A loaded lift table rolls on wheels that could run over the fitter's foot. A hoop round each wheel has to meet the shoe first, and this part is one half of it. Sizes are in mm from the wheel's centre, x along the travel, y along the axle, z up.
- The wheel is 150 in diameter and 50 wide, with its axle 75 above the floor.
- The part reaches from y 0 to the fork's inner face at y 31. An equal piece comes from the other side and is joined to it at y 0.
- An M12 axle bolt at x 0, z 0 clamps it between the fork and a spacer 23 in diameter, which is cut to suit.
- Ahead of the wheel and behind it, the lower edge must be 30 to 40 above the floor.
- Either end of the hoop may be pushed against an obstacle with 300 N.
- Road salt and coolant lie on the floor. Yearly need: 4000.

The hoop must be low at its ends, yet hang from an axle 75 mm up. I cut a band 32 mm high from 2.5 mm S235 by laser and arch it: its ends lie 36 to 68 mm above the floor, and its middle rises to take the bolt in a 12.5 mm hole. A straight band would have to be about 50 mm high to do both. The arch's corners are eased to a radius of 60.

Folded into a U, the part is 168 mm long and 31 mm deep, so two of them close round the wheel. That leaves 3.5 mm beside the tyre and nearly 7 mm at its front and back.

The end wall spans 59.5 mm between the sides. Taken as a plain beam, 300 N x 59.5 / 4 on a section of 32 x 2.5 gives 134 N/mm2, well inside S235. Zinc plating after the halves are welded protects it from salt.

The model, in CadQuery:

```python
"""Toe guard. Half of the hoop round a wheel, about the wheel's centre. Drawn from y -31 to 0; a half turn about z brings it to y 0 to 31."""

import cadquery as cq

WHEEL_D = 150
AXLE_HOLE = 12.5
GUARD_L, GUARD_W, GUARD_H, GUARD_T = 168, 62, 32, 2.5
GUARD_TOP, ARCH_W, ARCH_RISE, ARCH_R = -7, 124, 22, 60  # GUARD_TOP: at its ends, from the axle

edge = [(-GUARD_L, GUARD_TOP), (-ARCH_W / 2, GUARD_TOP), (0, GUARD_TOP + ARCH_RISE), (ARCH_W / 2, GUARD_TOP), (GUARD_L, GUARD_TOP)]

inside = (
    cq.Workplane("XY", origin=(0, GUARD_T - GUARD_W / 2, 0))
    .box(GUARD_L - 2 * GUARD_T, GUARD_W / 2 - GUARD_T, WHEEL_D, centered=(True, False, True))
    .edges("|Z and <Y")
    .fillet(GUARD_T)
)
part = (
    cq.Workplane("XY", origin=(0, -GUARD_W / 2, 0))
    .box(GUARD_L, GUARD_W / 2, WHEEL_D, centered=(True, False, True))
    .edges("|Z and <Y")
    .fillet(2 * GUARD_T)
    .cut(inside)
)

arch = (
    cq.Workplane("XZ")
    .polyline([(x, z - GUARD_H) for x, z in edge] + edge[::-1])
    .close()
    .extrude(GUARD_W, both=True)
    .edges("|Y")
    .filter(lambda e: abs(e.Center().x) < GUARD_L / 2)
    .fillet(ARCH_R)
    .cut(cq.Workplane("XZ").circle(AXLE_HOLE / 2).extrude(GUARD_W, both=True))
)

result = part.intersect(arch)
```
